Every electrical unit on a moving carriage needs a bond to its frame, and fitters want one visible place to connect and test these leads. This part is that place. Two go on the front face of a painted steel box beam, four a year in all.

The beam has two M8 threads, 420 mm apart on a level line, in its 8 mm wall. Earth leads are up to 16 mm² and end in ring lugs for M6 screws. Provide at least six places, far enough apart to change one lug without touching its neighbour. The beam's face is 400 mm high and the nearest enclosure is over 100 mm from the threads. The carriage accelerates at up to 8 m/s² in a dry hall.

Copper is the plain choice: it carries fault current and its bare surface makes good contact with the lugs.

The bar is 450 × 30 × 6 mm. Its weakest section, at a 9 mm mounting hole, still has 126 mm², about eight times the largest lead. The thickness is set by the threads: 6 mm gives an M6 screw one diameter of engagement, so the lugs go on from the front with no nuts behind, where the beam is in the way. The beam also closes the threads behind: a screw that reaches more than 6 mm into the bar bears on the beam and leaves its lug loose. Its length under the head must be no more than 6 mm plus the lug and washers.

Eight M6 threads sit at a pitch of 48.75 mm between the two mounting holes. That is two more places than asked, with room for a spanner and a bent cable at each. The 9 mm holes, 420 mm apart, take the beam's M8 screws.

It is cut from plate with 3 mm corner radii and left unpainted. The beam's paint has to be removed behind it, so that it bonds to the frame.

CAD program (FreeCAD, mm):

```python
"""Earth bar."""

import FreeCAD as App
import Part
from FreeCAD import Vector

EARTH_BAR = (450, 30, 6)


def spread(count, length):
    """The middles of equal parts of a length."""
    return [(k + 0.5) * length / count - length / 2 for k in range(count)]


def pair(distance):
    return (-distance / 2, distance / 2)


def drill(shape, xs, d, depth):
    holes = [Part.makeCylinder(d / 2, depth + 2, Vector(x, 0, -1)) for x in xs]
    return shape.cut(holes)


def plate(w, length, t, corner=5):
    flat = Part.makeBox(w, length, t, Vector(-w / 2, -length / 2, 0))
    upright = [e for e in flat.Edges if e.BoundBox.ZLength > t / 2]
    return flat.makeFillet(corner, upright)


bar = plate(*EARTH_BAR, 3)
bar = drill(bar, pair(EARTH_BAR[0] - 30), 9, EARTH_BAR[2])
bar = drill(bar, spread(8, EARTH_BAR[0] - 60), 6, EARTH_BAR[2])

result = bar
Part.show(result)
```
